- Dust cover of a plug-in relay, and the grip by which it is pulled from its socket (up to 70 N). Contacts must be visible through it. V-0.
- Datum: relay's centre at the top of the base's flange, which is 34.8 mm square.
- Base: upstand 32.1 square; on the ±y sides, lugs 10 mm long stand out 0.65, undersides 3.2 up. The cover must go on without tools.
- Tallest parts inside: 47 mm up.
- Steel frame (the yoke): ears at x 13 to 15, y ±10.5 to ±12.5, tops 35.7 up. It stands on two feet, each 3 x 2 mm and 2 mm thick in x, which the base holds up to 4.5 up.
- Orange flag, 13.4 long in y, just under the roof: x -14.8 to -12.8 at rest, 2 mm further rearwards when pulled in. It should show only then.
- Side push: 50 N towards +x, about 40 mm up.
- 500,000 a year.

Clear, tough and V-0 means polycarbonate, moulded with polished walls. They are 1.25 mm thick with 0.5 degrees of draft, so the cover is 34.8 mm square at the flange and 34 at the top.

Two windows, 11 x 3.5 mm, snap over the lugs. The wall bows out nearly 0.6 mm to pass them, and slides form the openings.

The side walls carry a side push down to the base. The steel frame is the weaker of the two: 50 N on its ears, 31 mm above the base's grip, would stress its feet to about 390 MPa, and mild steel yields below 300. Ribs inside the roof therefore straddle the ears with 0.2 mm a side, so that the cover steadies the frame in a knock. Their mouths flare, to find the ears during assembly. Two more ribs flank the flag.

On the roof a matt field of 6.8 x 17.4 mm lies over the flag at rest. A clear strip, 1.2 mm wide at x -12.6 to -11.4, shows it once it has moved. A matt surface alone would only blur the orange, which lies 1.8 mm below, so the whole field, except the strip, is printed opaque black, with an ink made for polycarbonate. The print runs on over the roof's front edge and down the front wall to 45 mm up, where the orange would otherwise show from the front and above.

An all-orange flag would also show through the clear walls at rest, and so would its legs, which reach down to 20 mm up. Print over both would black out more than half of the walls. The flag's designer is therefore asked to mould flag and legs in black, and to print only the front 1.4 mm of the flag's top orange. That band lies at x -14.8 to -13.4 at rest, and at -12.8 to -11.4, across the strip, when pulled in. At rest it starts 0.8 mm in front of the strip, which hides it from an eye up to about 30 degrees off square; further round to the rear, or beyond about 60 degrees to either side, some orange shows. Until the flag is made so, it still shows through the walls at rest, against the brief.

The contacts, about 14 mm up, stay visible below the print. The gate sits in a shallow dimple, with the roof thickened below it. Four ribs, 0.6 mm high, keep the roof's face off whatever it lies on. They stand outside the field, since print would wear off their tops and bare the flag.

The part in CadQuery (millimetres):

```python
"""Cover."""

import cadquery as cq

DRAFT = 0.6
PLAY = 0.2  # between pieces that only locate each other
BODY, COVER_Z, COVER_H, COVER_T, ROOF_T = 34.8, 27.5, 49, 1.25, 1.4  # the cover narrows to 34 at its top, for draft
WINDOW_L, WINDOW_Z = 11, (30.5, 34)
GATE_AT, GATE_D, DIMPLE_R, DIMPLE_H = (0, -7), 1.6, 9, 0.3
STACK_RIBS, STACK_RIB_H = [((0.3, 10.7), (12.5, 13.7)), ((13, 14.2), (9, 12.3))], 0.6
FIELD_X, FIELD_Y, FIELD_DEPTH, SIGHT_X, SIGHT_Y = (-15.3, -8.5), 8.7, 0.2, (-12.6, -11.4), 5.8
REAR_RIB_X, FRONT_RIB_X, FRONT_RIB_Y, FRONT_RIB_L = 11.2, -14.7, (7.7, 9.1), 11
YOKE_X = 15
YOKE_Y = 10.5
YOKE_T = 2
EAR_Y = 12.5
EAR_Z = 63.2


def drafted_square(size, r, height):
    """A square block with rounded corners that narrows toward its top."""
    profile = cq.Sketch().rect(size, size).vertices().fillet(r)
    return cq.Workplane("XY").placeSketch(profile).extrude(height, taper=0.5)


def block(x, y, z):
    """A plain block between the given limits."""
    return cq.Workplane("XY", origin=(x[0], y[0], z[0])).box(
        x[1] - x[0], y[1] - y[0], z[1] - z[0], centered=False
    )


roof, wall, ear = COVER_H - ROOF_T, BODY / 2 - COVER_T, EAR_Z + 2 * PLAY - COVER_Z
slot = YOKE_T / 2 + PLAY
field_z = COVER_H - FIELD_DEPTH

cover = drafted_square(BODY, 1.1, COVER_H).faces(">Z").edges().fillet(0.4)
cavity = drafted_square(2 * wall, 0.8, roof).faces(">Z").edges().fillet(0.25)
cover = cover.cut(cavity)

# matt field round the indicator's window, printed opaque black except for the strip
cover = cover.cut(block(FIELD_X, (-FIELD_Y, FIELD_Y), (field_z, COVER_H)))
cover = cover.union(block(SIGHT_X, (-SIGHT_Y, SIGHT_Y), (field_z, COVER_H + 0.1)))

# windows in both side walls
cover = cover.cut(
    block((-WINDOW_L / 2, WINDOW_L / 2), (-BODY, BODY), (WINDOW_Z[0] - COVER_Z, WINDOW_Z[1] - COVER_Z))
)

# the inner ribs hang from the roof
ceiling = cq.Plane(origin=(0, 0, roof), xDir=(1, 0, 0), normal=(0, 0, -1))

# straddles the yoke's ear and takes a knock off its feet
rear_ribs = (
    cq.Workplane(ceiling)
    .pushPoints([(REAR_RIB_X, YOKE_Y + 0.3), (REAR_RIB_X, -EAR_Y)])
    .rect(wall + 0.1 - REAR_RIB_X, EAR_Y - YOKE_Y - 0.3, centered=False)
    .extrude(roof - (ear - 2.4), taper=DRAFT)
)
ear_x = YOKE_X - YOKE_T / 2
ear_slot = (
    cq.Workplane("XZ")
    .polyline([
        (ear_x + slot, ear),
        (ear_x + slot + 0.05, ear - 1.5),
        (ear_x + slot + 0.5, ear - 2.4),
        (ear_x - slot - 0.5, ear - 2.4),
        (ear_x - slot - 0.05, ear - 1.5),
        (ear_x - slot, ear),
    ])
    .close()
    .extrude(EAR_Y, both=True)
)
cover = cover.union(rear_ribs).cut(ear_slot)

# flanks the indicator
front_ribs = (
    cq.Workplane(ceiling)
    .pushPoints([(-wall - 0.1, FRONT_RIB_Y[0]), (-wall - 0.1, -FRONT_RIB_Y[1])])
    .rect(FRONT_RIB_X + wall + 0.1, FRONT_RIB_Y[1] - FRONT_RIB_Y[0], centered=False)
    .extrude(FRONT_RIB_L, taper=DRAFT)
)
cover = cover.union(front_ribs)

# ribs to lie on, outside the printed field
for x, y in STACK_RIBS:
    rib = block(x, y, (field_z, COVER_H + STACK_RIB_H)).edges("|Z").fillet(0.4)
    cover = cover.union(rib).union(rib.rotate((0, 0, 0), (0, 0, 1), 180))

dimple = cq.Workplane("XZ", origin=(*GATE_AT, COVER_H + DIMPLE_R - DIMPLE_H)).sphere(DIMPLE_R)
# keeps the wall even under the gate's dimple
bulge = cq.Workplane("XY", origin=(*GATE_AT, roof + DIMPLE_R - DIMPLE_H)).sphere(DIMPLE_R, angle1=-90, angle2=-70)
gate = cq.Workplane("XY", origin=(*GATE_AT, COVER_H - 0.5)).circle(GATE_D / 2).extrude(0.5 + STACK_RIB_H)
cover = cover.cut(dimple).union(bulge).union(gate)

result = cover
```
